Design the fixed inner column of a telescopic trailer stand. Heights are from the floor; the column stands on a base at 10 mm.

- It carries 392 kN in compression.
- Two hard plates, 76 mm wide and 15 mm thick, with locking slots 56 mm wide, sit in its front and rear walls from 71 to 495 mm. Trailer load enters through them, at 401 mm or lower.
- An outer tube slides over it. Pads on that tube's left and right walls are 104 mm apart.
- At full height the outer tube's foot is at 401 mm. At least 450 mm of overlap must remain.
- A 6 mm cap goes on top, and the beam above comes down to 889 mm.
- A gas spring, 22 mm in diameter, stands inside. Its lower screw, with a 13 mm head, goes in by hand from the right at 465 mm.
- Outdoor use; 600 a year.

Stock square tube suits a straight sliding column: 100 x 100 x 6 mm in S355. Its mean stress is 392 000 / 2163 = 181 MPa where the walls are whole, and it passes between the pads with 2 mm a side.

The top is at 880 mm. With the cap on, that stays 3 mm under the beam at its lowest, and it leaves 479 mm of overlap at full height.

The tube is sawn, then the seats for the slot plates are milled through the front and rear walls. Each is 78 mm wide, which leaves 1 mm a side for the weld's root, and has 6 mm corner radii for the cutter. The seat's lower edge is at 71 mm, so the plate's foot stands on the wall and doesn't hang on its welds alone.

The seats take 2 x 78 x 6 = 936 mm² from the tube. Beside a slot the two plates give back 2 x 15 x (76 - 56) = 600 mm². That leaves 1827 mm², and the mean stress there is 392 000 / 1827 = 215 MPa, the column's highest, against a yield strength of 355 MPa.

A 24 mm hole in the right wall lets the screw and its head through. At 465 mm it lies above the highest loaded slot, so the trailer's load does not pass it.

CAD program (CadQuery, mm):

```python
"""Inner post."""

import cadquery as cq

STROKE = 319
BASE_T = 10
INNER, INNER_T, INNER_R = 100, 6, 12
INNER_TOP = 880
LADDER_W = 76
LADDER_R = 6
LADDER_Z = 71
LADDER_TOP = 495
ROOT_GAP = 1  # the slot plates are welded through the wall, and the beads are dressed below the plates' faces
GAS_L = 834
GAS_TOP, ACCESS_D = 980, 24  # the gas spring's lower screw goes in by hand through this hole
GAS_FOOT = GAS_TOP - GAS_L + STROKE


def rounded_bar(width, height, radius):
    return (
        cq.Workplane("XY", origin=(0, 0, BASE_T))
        .rect(width, height)
        .extrude(INNER_TOP - BASE_T)
        .edges("|Z")
        .fillet(radius)
    )


def box_section(width, height, wall, radius):
    bore = rounded_bar(width - 2 * wall, height - 2 * wall, radius - wall)
    return rounded_bar(width, height, radius).cut(bore)


ladder_opening = (
    cq.Workplane("XZ", origin=(0, 0, (LADDER_Z + LADDER_TOP + ROOT_GAP) / 2))
    .rect(LADDER_W + 2 * ROOT_GAP, LADDER_TOP + ROOT_GAP - LADDER_Z)
    .extrude(INNER, both=True)
    .edges("|Y")
    .fillet(LADDER_R)
)

access_hole = (
    cq.Workplane("YZ", origin=(0, 0, GAS_FOOT))
    .circle(ACCESS_D / 2)
    .extrude(INNER)
)

post = box_section(INNER, INNER, INNER_T, INNER_R).cut(ladder_opening).cut(access_hole)

result = post
```
